Two of these supports, one in front and one behind, hold a small ducted fan on a robot's foot. Heights are above the floor, distances from the fan's axis.

- Fan: the duct is 73 mm across, with a collar of 75 mm. A lug 3 mm thick, its roots rounded into the duct at a radius of 3.2 mm, stands out on each side to 47 mm, with its underside at a height of 57 mm. It has two M3 clearance holes at 43 mm, at heights of 61.5 and 69 mm. The fan is lowered in from above as a finished unit.
- Base: a flat ring at a height of 16 mm, between two ears 20.4 mm apart. An M3 screw crosses the ears at 43 mm, at a height of 22.5 mm.
- Loads: 21 N of thrust upward for the fan, and 0.34 N m of motor torque about its axis.
- The same piece has to serve at both ends.
- Eight a year.

The fan comes in from above, so the post is a flat bar with a slot in its top. The slot is 3.4 mm wide for the 3 mm lug and 21 mm deep. It reaches down to 54 mm, so the lug hangs on its screws and not on the slot's floor. The slot's inner edges are flared to clear the lug's rounded roots.

The bar is 9 mm thick and centred at 43 mm. Its inner face is then at 38.5 mm, 1 mm clear of the collar. Nine millimetres also leaves 2.5 mm of nylon each side of a 4 mm brass insert.

Two M3 screws clamp the lug between the prongs. Their heads are sunk 3.5 mm on one side, and the inserts sit in the other. The 20 mm width fits between the ears, and the square foot rests on the ring.

Each post lifts 10.5 N and takes 0.34 / 0.086 = 4 N sideways, so screw room sets its size, not strength. It is sintered in PA12, lying flat so that the layers run along it. Turned half round, it serves at the other end.

The model, in CadQuery:

```python
"""Fan post. The front post, in the fan's axes, with z = 0 at 100 mm above the floor; the rear one is the same piece turned round."""

import cadquery as cq

CLEAR = {2: 2.4, 2.5: 2.9, 3: 3.4, 4: 4.5, 5: 5.5}
SINK = {2.5: 5.2, 3: 6.4}
KNURL = 1  # a heat-set insert is this much wider than its thread
RING_TOP = -84
FAN_POST_R, FAN_POST_T, FAN_POST_W, FAN_POST_TOP, FAN_POST_SLOT = 43, 9, 20, -25, -46
EAR_PIN_Z = -77.5
EAR_PLAY = 0.2
LUG_SCREW_SUNK = 3.5
LUG_T = 3
LUG_HOLES = (-31, -38.5)

inside, slot = FAN_POST_R - FAN_POST_T / 2, LUG_T / 2 + EAR_PLAY

post = (
    cq.Workplane("XY", origin=(FAN_POST_R, 0, RING_TOP))
    .box(FAN_POST_T, FAN_POST_W, FAN_POST_TOP - RING_TOP, centered=(True, True, False))
    .faces(">Z")
    .edges("|Y")
    .fillet(2.5)
)

mouth = [(inside + FAN_POST_T, slot), (inside + 1, slot), (inside, slot + 1)]
post = post.cut(
    cq.Workplane("XY", origin=(0, 0, FAN_POST_SLOT))
    .polyline(mouth + [(x, -y) for x, y in reversed(mouth)])
    .close()
    .extrude(FAN_POST_TOP - FAN_POST_SLOT)
)

# the lug screws and the ear's pin, from the +y side
post = (
    post.copyWorkplane(cq.Workplane("ZX", origin=(0, FAN_POST_W / 2, 0)))
    .pushPoints([(z, FAN_POST_R) for z in LUG_HOLES])
    .cboreHole(CLEAR[3], SINK[3], LUG_SCREW_SUNK)
    .copyWorkplane(cq.Workplane("ZX", origin=(0, FAN_POST_W / 2, 0)))
    .pushPoints([(EAR_PIN_Z, FAN_POST_R)])
    .hole(CLEAR[3])
)

# the seats of the heat-set inserts, from the -y side
post = (
    post.copyWorkplane(cq.Workplane("XZ", origin=(0, -FAN_POST_W / 2, 0)))
    .pushPoints([(FAN_POST_R, z) for z in LUG_HOLES])
    .hole(3 + KNURL, 6)
)

result = post
```
